A robot's front wheel motors each lie in a clamp, and this is the upper half. The lower half already locates the gearbox endways and takes its torque; yours presses it down.

Measure from the gearbox axis. The drum is 37 mm across. The lower half's top face is 0.4 mm below the axis, and the two must never touch, even on a slightly small drum. Two M4 screws come up 25 mm either side and end 26.1 mm above the axis. Each takes a 9 mm washer, 0.8 thick, and a nut 2.2 mm high, and is tightened to 150 N.

The wheel pushes up as far as 30.3 mm outboard of the screws, with 8 N in play, and with 108 N if someone leans right over it. Eight a year, used indoors, fitted by pupils.

Washer and nut need 3 mm of the screw, which leaves 23.1 mm above the axis. I end the cap at 23 mm, so the screw reaches right through the nut and 4.5 mm remains over the drum.

It is a plain acrylic block, 64 × 10 mm, milled in outline and drilled on edge. Ten millimetres just carries the 9 mm washer, where 150 N presses with 3.6 MPa; acrylic crazes from about 7. The lower face is 0.4 mm above the axis, giving a gap of 0.8 mm. Small chamfers at the mouth of the seat help it over the drum.

In play the wheel's tilting moment is 8 × 30.3 = 242 N mm, which is slight. A hand right over the wheel makes 3.3 N m, more than the preload resists over 10 mm, so that case needs a test. The seat must also match the drum: a large one would bear on the crown alone and bend it.

The part in OpenSCAD (millimetres):

```openscad
// Clamp cap.

$fn = 96;

M4_HOLE = 4.5;
LEAD_IN = 0.4;
BLOCK_W = 64;
BLOCK_T = 10;
SCREW_PITCH = 50;
CLAMP_GAP = 0.8;
CAP_H = 23;
DRUM_D = 37;

eps = 0.01;

// The seat's opening, with a lead-in at both ends of its arc.
module seat_profile(y0, seat) {
    r = seat / 2;
    mouth = sqrt(r * r - y0 * y0) + LEAD_IN;
    start = asin(y0 / r) + LEAD_IN / r * 180 / PI;
    sweep = 180 - 2 * start;
    polygon(concat(
        [[mouth, y0 - eps], [mouth, y0]],
        [for (i = [0 : $fn]) let (a = start + sweep * i / $fn) r * [cos(a), sin(a)]],
        [[-mouth, y0], [-mouth, y0 - eps]]
    ));
}

module block_outline(y0, y1, seat) {
    difference() {
        translate([-BLOCK_W / 2, y0]) square([BLOCK_W, y1 - y0]);
        seat_profile(y0, seat);
    }
}

// A through hole along z, countersunk at both ends.
module screw_hole(length) {
    r = M4_HOLE / 2;
    rotate_extrude()
        polygon([
            [0, -eps],
            [r + LEAD_IN + eps, -eps],
            [r, LEAD_IN],
            [r, length - LEAD_IN],
            [r + LEAD_IN + eps, length + eps],
            [0, length + eps]
        ]);
}

// Half of a motor clamp, from y0 to y1 above the motor's axis.
module block(y0, y1, seat) {
    difference() {
        translate([0, 0, -BLOCK_T])
            linear_extrude(BLOCK_T) block_outline(y0, y1, seat);
        for (s = [-1, 1])
            translate([s * SCREW_PITCH / 2, y0, -BLOCK_T / 2])
                rotate([-90, 0, 0]) screw_hole(y1 - y0);
    }
}

block(CLAMP_GAP / 2, CAP_H, DRUM_D);
```
